The middle section of an artificial finger is built on two side plates, 7.7 mm apart. This is the thumb-side plate. Origin at the middle joint, x toward the fingertip, y away from the palm.

Four things attach to it: the joint's rivet at (0, 0), 3.2 mm end, headed on the inner face; a crank pin at (3.5, −6.6) and the end joint's pin at (20, 0), both with 2.2 mm ends headed on the outer face; and an M2 screw at (10.3, −4.5) that comes through a plastic cover. The cover's floor lies at y = −7.2 from x = 6.5 onward.

The plate also limits the joint's travel. A 3.5 mm pin on the neighbouring frame sits at (3.2, 4.3) when the finger is straight and at (−4.3, 3.2) when it is bent 90°; the plate must meet it at both ends.

At full grip the crank pin pulls with 117 N and the rivet carries 160 N. There is room for 1.5 mm of thickness. 120 a year, used in sweat.

With only 1.5 mm of thickness and three loaded holes close together, I choose hard 301 stainless sheet, laser-cut and reamed. Below its 0.5 mm countersink, the crank pin's hole has 1 mm of straight bore. The pin's end presses on it with 117 / (2.2 × 1.0) = 53 MPa, which is light for this steel.

The outline follows the pins closely: a lug of 2.4 mm radius round the crank pin and rounded eyes at the two joints. A horn in front and a heel behind end in hollows of the frame pin's own 1.75 mm radius, so the pin beds in at both ends of travel. Ahead of the crank lug a tight hollow of 0.5 mm radius brings the edge up to y = −7.2 at x = 6.3, which is 0.2 mm before the cover's floor begins. A hollow of 1 mm radius that ends at x = 6.9 would let the rear edge of that floor bite 0.07 mm into the plate.

The M2 thread is cut straight into the plate, which saves a nut where there is no room for one. A window in the middle takes out steel that carries little. The rivet's hole is countersunk inside and the two pins' holes outside, so all the peened heads finish flush.

CAD program (CadQuery, mm):

```python
"""Left middle link."""

import math
import cadquery as cq

KNUCKLE_RANGE = 80
STRUT_LONG = 76
MIDDLE_LONG = 20
MIDDLE_DROOP = 1
CONTROL_ARM, CONTROL_ANGLE = 8.4, 27.5  # from the knuckle pin
CRANK_ARM, CRANK_ANGLE = 7.5, -62  # on the middle link; well off dead centre in the open finger
NOSE_ARM, NOSE_ANGLE = 5.4, 52  # on the outer struts
LINK_T = 1.5
LINK_EYE_R = 3.2
SMALL_EYE_R = 2.7
HUB_R = 2.8
LUG_R = 2.4
MAIN_PIN, NOSE_PIN, SHORT_PIN = (4, 3.2), (3.5, 2.7), (3, 2.2)  # the holes for journal and spigot; the main size is the knuckle's and the middle joint's
PEEN_DEEP = 0.5
LINK_HORN, LINK_HEEL = (6.2, 4, 1.2), (-6, 0.9, 0.9)  # they meet the nose pin when the finger is straight and in the fist
LINK_BOTTOM, COVER_SCREW_X = -7.2, 10.3  # the lower edge ahead of the crank, which rests on the cover's floor, and the cover screw's place
LINK_WAISTS = (-1.6, -6.7, -2.6), (6.3, LINK_BOTTOM - 0.5, -0.5)  # behind the crank and ahead of it; the second ends before the cover's floor begins
LINK_WINDOW = [(4.9, -2.4, 1.2), (6.8, -3.9, 1.2), (10.3, -4.5, -2.2), (13.6, -2.2, 1), (16, -0.6, 1.2), (15.6, 0.8, 1.2), (7.2, 1.6, 1.2)]  # lightens the link
M2 = 2


def polar(radius, degrees):
    angle = math.radians(degrees)
    return complex(radius * math.cos(angle), radius * math.sin(angle))


def heading(point):
    return math.degrees(math.atan2(point.imag, point.real))


def xy(point):
    return point.real, point.imag


CONTROL_PIVOT = polar(CONTROL_ARM, CONTROL_ANGLE)
CRANK = polar(CRANK_ARM, CRANK_ANGLE)
CONTROL_END = STRUT_LONG + CRANK * polar(1, -MIDDLE_DROOP)
NOSE = polar(NOSE_ARM, NOSE_ANGLE)
COUPLER_START = NOSE * polar(1, MIDDLE_DROOP)
COVER_SCREW = complex(COVER_SCREW_X, LINK_BOTTOM + SMALL_EYE_R)


def tangent(a, b):
    """The straight from one station to the next. A station is x, y and a radius: + turns left round it, - right, 0 is a point."""
    start, end = complex(*a[:2]), complex(*b[:2])
    span = abs(end - start)
    way = (end - start) / span * polar(1, -math.degrees(math.asin((b[2] - a[2]) / span)))
    return start - 1j * way * a[2], end - 1j * way * b[2], way


def course(stations):
    """A closed path round stations: for each straight its start, end and direction, and the radius and angle of the turn after it."""
    ends = stations[1:] + stations[:1]
    runs = [tangent(a, b) for a, b in zip(stations, ends)]
    legs = []
    for run, following, (_, _, radius) in zip(runs, runs[1:] + runs[:1], ends):
        turn = math.copysign(heading(following[2] / run[2]) * math.copysign(1, radius) % 360, radius) if radius else 0
        legs.append((*run, radius, turn))
    return legs


def outline(stations):
    """The closed path as a wire, ready to extrude."""
    legs = course(stations)
    path = cq.Workplane("XY").moveTo(*xy(legs[0][0]))
    for _, end, way, radius, turn in legs:
        centre = end + 1j * way * radius
        path = path.lineTo(*xy(end))
        if turn:
            path = path.threePointArc(*[xy(centre + (end - centre) * polar(1, turn * part)) for part in (0.5, 1)])
    return path.close()


def meet(a, to_a, b, to_b):
    """The pin that lies so far from a and from b, on the palm's side."""
    span = abs(b - a)
    along = (to_a**2 - to_b**2 + span**2) / (2 * span)
    return a + (b - a) / span * complex(along, -math.sqrt(to_a**2 - along**2))


def middle_bend(knuckle):
    """For a bend of the knuckle: the bend of the middle joint."""
    pivot = CONTROL_PIVOT * polar(1, knuckle)
    end = meet(pivot, abs(CONTROL_END - CONTROL_PIVOT), STRUT_LONG, CRANK_ARM)
    return heading((CONTROL_END - STRUT_LONG) / (end - STRUT_LONG))


MIDDLE_RANGE = middle_bend(KNUCKLE_RANGE)
LINK_LINE = [
    (*xy(CRANK), LUG_R),
    LINK_WAISTS[1],
    (*xy(COVER_SCREW), SMALL_EYE_R),
    (MIDDLE_LONG, 0, HUB_R),
    LINK_HORN,
    (*xy(COUPLER_START), -NOSE_PIN[0] / 2),
    (0, 0, LINK_EYE_R),
    (*xy(COUPLER_START * polar(1, MIDDLE_RANGE)), -NOSE_PIN[0] / 2),
    LINK_HEEL,
    LINK_WAISTS[0],
]

link = (
    outline(LINK_LINE)
    .extrude(LINK_T)
    .cut(outline(LINK_WINDOW).extrude(LINK_T))
    .faces(">Z")
    .workplane(origin=(0, 0, LINK_T))
    .pushPoints([xy(CRANK), (MIDDLE_LONG, 0)])
    .cskHole(SHORT_PIN[1], SHORT_PIN[1] + 2 * PEEN_DEEP, 90)
    .faces("<Z")
    .workplane(origin=(0, 0, 0))
    .cskHole(MAIN_PIN[1], MAIN_PIN[1] + 2 * PEEN_DEEP, 90)
    .faces(">Z")
    .workplane(origin=(0, 0, LINK_T))
    .pushPoints([xy(COVER_SCREW)])
    .hole(M2)
)

result = link
```
